A water cannon on a robot pushes back with 800 N, in any direction from level to straight down, at a point 195 mm above this part and 140 mm from the cannon's upright axis, on the side it aims at; it turns 90 degrees each way from the front. The part must lead that force to the hull's side walls, since the deck is only thin sheet. With the cannon's upright axis as datum, brackets on both walls offer M6 nuts at x = ±55, y = ±255 mm. The cannon's four M12 bolts stand on a 125 mm circle, on the x and y axes, and clamp a water flange below, which has two M6 threads on the same circle, at 45 and 225 degrees from the x axis. A 56 mm spigot passes through the middle. A round seat, 160 mm across, is welded on top.

The part goes in from above, through an opening 550 mm wide, and leads cross 50 mm below its top face. Heat and some damp reach it. 25 are made a year.

The force has to cross half a metre between the walls, so this is a beam. A flat plate would need to be thick; 4 mm mild steel folded to a channel is stiff and takes two bends. It is cut by laser, welded to its seat and powder coated.

It is 540 mm long, which passes the opening with 5 mm at each end, and 192 mm wide, so that the cannon's foot lies well inside the folds. The flanges reach 34 mm down, clear of the leads.

A jet aimed straight up, with the cannon turned to one side, gives the largest bending moment: 800 x 0.51 / 4 + 800 x 0.14 / 2 = 158 N m. Across the middle, less the 58 mm bore and two bolt holes, that gives about 65 MPa. With the cannon to the front, the same jet presses 140 mm ahead of the middle, beyond the front flange, and strains the channel more. The flanges stand 188 mm apart between centres, so the front half carries 800 x (1 / 2 + 140 / 188) = 996 N, which bends it with 996 x 0.51 / 4 = 127 N m, where the first case gives each half 79 N m. That makes about 105 MPa, under half of the steel's yield strength of 235 MPa. A level jet to the front tips the channel, and the four wall screws, 110 mm apart, hold it with about 720 N each.

Their holes are 8 mm, which lets the bridge settle where the welded brackets stand. Two more holes take M6 screws for the water flange.

The model, in FreeCAD:

```python
"""Monitor bridge."""

import math
import FreeCAD as App
import Part
from FreeCAD import Vector

BRACKET_PITCH = 110
BRACKET_SCREW_Y = 255
FLANGE_PCD = 125
NECK_D = 58
BRIDGE_T = 4
SHELF = (228, 540)
CLEAR = {3: 3.4, 4: 4.5, 5: 5.5, 6: 6.6, 8: 9, 12: 13.5}


def rounded_block(width, length, bottom, top, radius):
    """Block centred on the z axis, with its two long top edges rounded."""
    block = Part.makeBox(width, length, top - bottom, Vector(-width / 2, -length / 2, bottom))
    edges = [e for e in block.Edges if abs(e.CenterOfMass.z - top) < 1e-4 and abs(e.CenterOfMass.y) < 1e-4]
    return block.makeFillet(radius, edges)


def sheet_metal(width, length, height, t):
    """Channel of sheet of thickness t, open downwards, with its top at z = 0. Where two faces meet, it bends at a radius of t."""
    outside = rounded_block(width, length, -height, 0, 2 * t)
    inside = rounded_block(width - 2 * t, length, -height, -t, t)
    return outside.cut(inside)


def ring_of(diameter, count, start=0):
    return [(diameter / 2 * math.cos(a), diameter / 2 * math.sin(a)) for a in (math.radians(start + 360 * k / count) for k in range(count))]


def corners_of(x, y, centre=(0, 0)):
    return [(centre[0] + i * x / 2, centre[1] + j * y / 2) for i in (-1, 1) for j in (-1, 1)]


BRIDGE_SCREWS = ring_of(FLANGE_PCD, 2, 45)


def hole(x, y, diameter):
    return Part.makeCylinder(diameter / 2, BRIDGE_T + 2, Vector(x, y, -BRIDGE_T - 1))


def monitor_holes():
    holes = [hole(0, 0, NECK_D)]
    holes += [hole(x, y, CLEAR[12]) for x, y in ring_of(FLANGE_PCD, 4)]
    holes += [hole(x, y, CLEAR[6]) for x, y in BRIDGE_SCREWS]
    return holes


def make_monitor_bridge():
    """Leads the jet's reaction into the hull's side walls."""
    part = sheet_metal(192, SHELF[1], 34, BRIDGE_T)
    bracket_holes = [hole(x, y, 8) for x, y in corners_of(BRACKET_PITCH, 2 * BRACKET_SCREW_Y)]
    return part.cut(monitor_holes() + bracket_holes).removeSplitter()


result = make_monitor_bridge()
Part.show(result)
```
